A small cap hides the screw that holds each propeller of a toy quadcopter. Owners take it off to change a propeller.

What it must do, with heights from the top face of the propeller's hub:
- Sit on the hub, which is 6.8 mm across.
- Snap over a spigot 5.1 mm across and 2.2 mm high, chamfered at its top. The spigot has a groove 0.15 mm deep between 0.1 and 1.3 mm, deepest from 0.4 to 0.6 mm.
- Clear the screw's head, which lies inside the spigot.
- Stay on at 6,500 rpm and in bumps, and come off with 5 to 10 N from a fingernail. The hub has two opposite notches for it, 3.2 mm wide.
- Survive being taken off many times.

Nothing limits its height. We need 480,000 a year.

The snap has to be light and has to last, so I choose PP, which takes repeated bending, and mould the cap in one shot.

A full ring in the groove would have to stretch the whole skirt. Two opposite pips, each 30° long, only press it oval, which takes far less force. The skirt needs room for that: to pass, the pips push it out by 0.15 mm each, and it comes in by about as much between them. With only 0.1 mm of room it would meet the spigot some 0.05 mm too soon and the pull would climb, so its bore is 5.5 mm, 0.2 mm clear of the spigot all round, with a 0.65 mm wall. The pips stand 0.35 mm inward, so 0.15 mm of them catches in the groove. Their upper flank is shallow, and they can strip off the mould's core without a slide. That the pull falls within 5 to 10 N is still to be tested.

Outside, the cap continues the hub at 6.8 mm and ends in a round crown 5.8 mm up, with nothing to catch on. The inside is domed too, which keeps the crown about 0.85 mm thick, close to the skirt.

The part in CadQuery (millimetres):

```python
"""Propeller cap. Snaps on the propeller's spigot, over its screw; a fingernail lifts it off. Heights are above the floor that the craft stands on; the hub's top face is at 69.2."""

import math

import cadquery as cq

HUB_D = 6.8
HUB_TOP_Z = 69.2
CAP_TOP_Z = 75
SPIGOT_D = 5.1
SPIGOT_H = 2.2
CAP_PLAY, CAP_PIP, CAP_PIP_ARC = 0.4, 0.35, 30  # the cap's skirt springs oval as its two pips pass into the spigot's groove; 5 to 10 N should pull it off, which is still to be tested


def groove(radius, depth):
    """The outline of the spigot's groove, or of a pip in the cap, from the hub upward."""
    return [(radius - inward, HUB_TOP_Z + z) for inward, z in ((0, 0.1), (depth, 0.4), (depth, 0.6), (0, 1.3))]


outer, inner, neck = HUB_D / 2, (SPIGOT_D + CAP_PLAY) / 2, HUB_TOP_Z + SPIGOT_H + 0.1
dome_r, hollow_r = outer - 0.1, inner - 0.1
diagonal = math.sqrt(0.5)
cap = (
    cq.Workplane("XZ")
    .moveTo(hollow_r, neck)
    .lineTo(inner, HUB_TOP_Z + 1.3)
    .lineTo(inner, HUB_TOP_Z)
    .lineTo(outer, HUB_TOP_Z)
    .lineTo(dome_r, CAP_TOP_Z - dome_r)
    .threePointArc((dome_r * diagonal, CAP_TOP_Z - dome_r + dome_r * diagonal), (0, CAP_TOP_Z))
    .lineTo(0, neck + hollow_r)
    .threePointArc((hollow_r * diagonal, neck + hollow_r * diagonal), (hollow_r, neck))
    .close()
    .revolve(360, (0, 0), (0, 1))
)

pip = groove(inner, CAP_PIP)
pip_body = (
    cq.Workplane("XZ")
    .polyline(pip + [(inner + 0.3, pip[-1][1]), (inner + 0.3, pip[0][1])])
    .close()
    .revolve(CAP_PIP_ARC, (0, 0), (0, 1))
)
for angle in (90, 270):
    cap = cap.union(pip_body.rotate((0, 0, 0), (0, 0, 1), angle - CAP_PIP_ARC / 2))

result = cap
```
